Cables enter a robot's forearm through the middle of a gear wheel that runs in oil, and need a dry passage. Count from the wheel's outer face, positive outward. The wheel's bore is 65 mm and 36 mm deep, ending at another part. The gear cover has a 72 mm hole, followed by an oil seal for a 65 mm shaft from 55 to 65 mm. Design the tube between them, which turns with the wheel by 300 degrees either way at up to 100 degrees/s. Inside it runs a 14 mm cable bundle, tied to a fixed steel tongue 16 mm wide that lies 8 to 11 mm off the axis. The tongue's strap comes in from the side across the tube's outer end, with its inner face at 65 mm. The seal's friction is the only load. Yearly need: 400.

The seal and the wheel's bore both ask for 65 mm, so the outside can be one plain cylinder. At 65.04 mm it presses into the wheel, and 34 mm of grip holds it and keeps the oil back without a screw or an O-ring.

The tube is 98 mm long. It begins 2 mm short of the part behind the wheel, so it can't jam against it, and ends 64 mm outside the wheel, past the seal's lip and 1 mm short of the tongue's strap. Nothing in the bore stops it at that depth, so the pressing tool must. The bore is 57 mm. That leaves a 4 mm wall, and over 14 mm between the tongue's corners and the turning tube. Chamfers of 1.5 mm on the bore's ends spare the cables, and 1 mm outside helps it into the bore. For the seal's lip that is too short and blunt: it ends at 63 mm, where a 65 mm shaft should taper to about 61 mm at 15 to 30 degrees. So the seal goes on over a thin fitting cone.

I turn it from 42CrMo4 tube. The steel takes induction hardening, so only the seal's track is hardened and plunge-ground, and the rest stays as turned.

The part in FreeCAD (millimetres):

```python
"""Cable sleeve. The wheel's outer face lies at z = 51, and +z points outward."""

import math
import FreeCAD as App
import Part
from FreeCAD import Vector

GRIP = 0.04  # goes on a shaft that is pressed in


def broken(profile):
    """A profile of (diameter, level) with the chamfers that its third numbers give."""
    points = []
    for k, (d, z, *size) in enumerate(profile):
        if not size:
            points.append((d, z))
            continue
        for other in (profile[k - 1], profile[(k + 1) % len(profile)]):
            share = size[0] / math.hypot((other[0] - d) / 2, other[1] - z)
            points.append((d + (other[0] - d) * share, z + (other[1] - z) * share))
    return points


def turned(profile):
    """A profile of (diameter, level, corner) revolved; corners are chamfers."""
    points = [Vector(d / 2, 0, z) for d, z in broken(profile)]
    half = Part.Face(Part.makePolygon(points + points[:1]))
    return half.revolve(Vector(0, 0, 0), Vector(0, 0, 1), 360)


COVER_TOP = 118
SLEEVE_SEAL = (65, 85, 10)
WHEEL_BORE = SLEEVE_SEAL[0]
SLEEVE_END = COVER_TOP - 3
CABLE_SLEEVE = [(57, 17, 1.5), (WHEEL_BORE + GRIP, 17, 1), (WHEEL_BORE + GRIP, SLEEVE_END, 1), (57, SLEEVE_END, 1.5)]

result = turned(CABLE_SLEEVE)
Part.show(result)
```
